Please close the top of a double-insulated drill motor. Cooling air comes in here, and nobody may touch the brushes: protection is IP20.

Heights are from the housing's flat top; positions are from the motor axis, +x to the front, in mm. A bearing tower 28 across stands 31 high. Two brush sets reach out to y ±38 and stand 15 high. Four 3.9 tapping screws go in from above at x 23.7 and -19.8, y ±37.5. The housing's top is about 76 x 85. Small teeth on its front edge, 4 wide and 4 high at 8 pitch, stand ready to close the bottom of any air slots there. An M16 gland for the motor's cord enters at the rear, 19 up, turned 20 degrees toward -y. A rating label of 32 x 51 goes on top. 1,500 a year.

Touch protection calls for an insulating shell, and the quantity justifies a mould: flame-retardant PA6-GF30 with 2.5 mm walls. It stands 35.5 mm high, which leaves about 2 mm over the bearing tower.

The sides bulge out over the brushes and step back at the four corners. There a 4 mm flange lets the screws go straight down from above.

Air enters through five front slots, each 5 mm wide, far below the 12 mm test finger. The slots run down to the lower rim, so the tool pulls straight without slides, and the housing's teeth close their lower ends. That leaves about 600 mm² of inlet.

The sides lean 2.5 degrees for release. The 16.5 mm gland hole lies across the direction of pull, so it is cut after moulding. A recess 0.5 mm deep protects the label's edges. It measures 33 x 52, which leaves 0.5 mm all round: in a recess of the label's own 32 x 51 there would be no gap, and the label could ride up on the rim. The flat top has room for it.

The model, in FreeCAD:

```python
"""Motor cover. x = 0 is the drill's spindle axis: the motor axis lies at x = -4.7, the housing's flat top at z = 273."""

import FreeCAD as App
import Part
from FreeCAD import Vector
from math import atan2, copysign, cos, radians, tan

M4_HOLE = 4.5
HOUSING_Z = 173
DECK_Z = 273
MOTOR_TOP = 308.5
MOTOR_REAR = -43.2
CAP_SCREWS = [(x, y) for x in (-24.5, 19) for y in (-37.5, 37.5)]
MOULD_DRAFT, MOTOR_WALL, CAP_DRAFT, CAP_FLANGE, VENT_W, VENT_PITCH = 0.6, 2.5, 2.5, 4, 5, 8
CORD_Z, CORD_Y, CORD_ANGLE, CORD_HOLE_D = 292, -17.7, 19.8, 16.5


def outline(corners, inset, z):
    """An outline at height z through corners (x, y, radius), counter-clockwise."""
    points = [Vector(x, y, z) for x, y, _ in corners]
    arcs = []
    for i, at in enumerate(points):
        radius = corners[i][2]
        u = (at - points[i - 1]).normalize()
        v = (points[(i + 1) % len(points)] - at).normalize()
        middle = (u + v).normalize()
        turn = atan2(u.cross(v).z, u.dot(v))
        setback = radius * abs(tan(turn / 2))
        depth = copysign(radius * (1 / cos(turn / 2) - 1), turn)
        arcs.append((
            at - u * setback + Vector(-u.y, u.x, 0) * inset,
            at + Vector(-middle.y, middle.x, 0) * (depth + inset),
            at + v * setback + Vector(-v.y, v.x, 0) * inset,
        ))
    edges = []
    for arc, following in zip(arcs, arcs[1:] + arcs[:1]):
        edges.append(Part.Arc(*arc).toShape())
        edges.append(Part.LineSegment(arc[2], following[0]).toShape())
    return Part.Wire(edges)


def drafted(corners, inset, height):
    """A solid on the deck that narrows upwards by CAP_DRAFT."""
    bottom = outline(corners, inset, DECK_Z)
    top = outline(corners, inset + height * tan(radians(CAP_DRAFT)), DECK_Z + height)
    return Part.makeLoft([bottom, top], True, True)


DECK_INSET = (DECK_Z - HOUSING_Z) * tan(radians(MOULD_DRAFT))
CAP_SIDE = [(MOTOR_REAR, -6, 8), (-33.66, -32.5, 6.5), (-20, -32.5, 8), (-12, -43.5, 8), (15, -43.5, 7), (15, -32.5, 2), (24.5, -32.5, 6.5), (24.5, -25, 2), (35, -12.5, 24)]
CAP_PLAN = CAP_SIDE + [(x, -y, r) for x, y, r in CAP_SIDE[::-1]]
FLANGE_PLAN = [(-29.7, -43.5, 4), (24.5, -43.5, 4), (24.5, 43.5, 4), (-29.7, 43.5, 4), (-33, 34, 4), (-33, -34, 4)]


def cap_form(wall=0):
    form = drafted(CAP_PLAN, DECK_INSET + wall, MOTOR_TOP - wall - DECK_Z)
    top = max(form.Faces, key=lambda face: face.CenterOfMass.z)
    return form.makeFillet(3.5 - wall, top.Edges)


CORD_HOLE = (
    App.Placement(
        Vector(MOTOR_REAR + (-CORD_Y - 6) * tan(radians(CORD_ANGLE)), CORD_Y, DECK_Z),
        App.Rotation(Vector(0, 0, 1), 180 + CORD_ANGLE),
    )
    * App.Placement(Vector(-DECK_INSET, 0, 0), App.Rotation(Vector(0, 1, 0), -CAP_DRAFT))
    * App.Placement(Vector(0, 0, CORD_Z - DECK_Z), App.Rotation(Vector(0, 1, 0), 90))
)


def vent(y):
    height = MOTOR_TOP - 5 - DECK_Z
    sections = []
    for z, inset in ((DECK_Z, 0), (DECK_Z + height, height * tan(radians(0.6)))):
        x1, x2 = 20 + inset, 40 - inset
        y1, y2 = y - VENT_W / 2 + inset, y + VENT_W / 2 - inset
        sections.append(Part.makePolygon([
            Vector(x1, y1, z), Vector(x2, y1, z), Vector(x2, y2, z), Vector(x1, y2, z), Vector(x1, y1, z),
        ]))
    return Part.makeLoft(sections, True, True)


def motor_cover_moulding():
    flange = drafted(FLANGE_PLAN, DECK_INSET, CAP_FLANGE)
    vents = [vent(i * VENT_PITCH) for i in range(-2, 3)]
    screws = [Part.makeCylinder(M4_HOLE / 2, CAP_FLANGE, Vector(x, y, DECK_Z)) for x, y in CAP_SCREWS]
    label = Part.makeBox(33, 52, 0.5, Vector(-17.5, -26, MOTOR_TOP - 0.5))
    return (
        cap_form()
        .fuse(flange)
        .cut(cap_form(MOTOR_WALL))
        .cut(vents)
        .cut(screws)
        .cut(label)  # for the label, with a gap of 0.5 all round
    )


cord_bore = Part.makeCylinder(CORD_HOLE_D / 2, MOTOR_WALL + 0.5, Vector(0, 0, 0), Vector(0, 0, -1))
cord_bore.Placement = CORD_HOLE

result = motor_cover_moulding().cut(cord_bore).removeSplitter()
Part.show(result)
```
